Two people roll a 450 kg machine over level concrete. It stands on four plain-bored iron wheels, two to an axle, and this part is the axle.
- Datum: the middle of the axle, on its axis.
- Two brackets under the cabinet hold it, centred 326 mm to either side. They are 10 mm thick and bored 27.3 mm.
- The wheels turn on it. Their hubs are 46 mm long, bored 27.5 mm and centred at 388 mm.
- A loose collar, bored 28 mm and 33 mm long, sits on it between each bracket and hub. It keeps the wheel off the cabinet and leaves it 1 mm of end play.
- A washer 4 mm thick lies against each hub's outer end. The wheel must come off with hand tools.
- Load: on uneven ground two wheels may carry everything, 2.2 kN each (450 kg x 9.81 / 2).
- The machine may be 950 mm wide at most.
- Wet scale, dust and weekly greasing.
- 800 a year.

I treat the axle as a beam that sticks out of its brackets. From a bracket's outer face to the wheel's middle is 57 mm, so 2.2 kN bends it with 126 N m.

S235 tube of 27 mm with a 5 mm wall has a section modulus of 1630 mm³, which makes 77 N/mm², a third of the steel's yield. A solid bar would be only a fifth stronger and weigh two thirds more.

The 27 mm outside leaves the wheels 0.5 mm of play for grease and passes through both brackets, where it is welded.

The tube is sawn to 852 mm, 15 mm beyond each hub. A 5 mm cross hole there takes a split pin, which comes out with pliers. Its centre is 6.6 mm from the hub, so its edge just clears the 4 mm washer. Sawing and drilling are the only work.

The model, in FreeCAD:

```python
"""Axle."""

import FreeCAD as App
import Part
from FreeCAD import Vector

WHEEL_HUB = 46
AXLE_D = 27
AXLE_WALL = 5
TRACK = 776
AXLE_END, SPLIT_PIN_AT = 15, 6.6  # beyond the hub


def make_axle():
    hub_end = (TRACK + WHEEL_HUB) / 2
    length = 2 * (hub_end + AXLE_END)
    base = Vector(0, 0, -hub_end - AXLE_END)
    axle = Part.makeCylinder(AXLE_D / 2, length, base)
    bores = [Part.makeCylinder(AXLE_D / 2 - AXLE_WALL, length, base)]
    for s in (-1, 1):
        pin_at = Vector(0, -AXLE_D, s * (hub_end + SPLIT_PIN_AT))
        bores.append(Part.makeCylinder(5 / 2, 2 * AXLE_D, pin_at, Vector(0, 1, 0)))
    for bore in bores:
        axle = axle.cut(bore)
    return axle


result = make_axle()
Part.show(result)
```
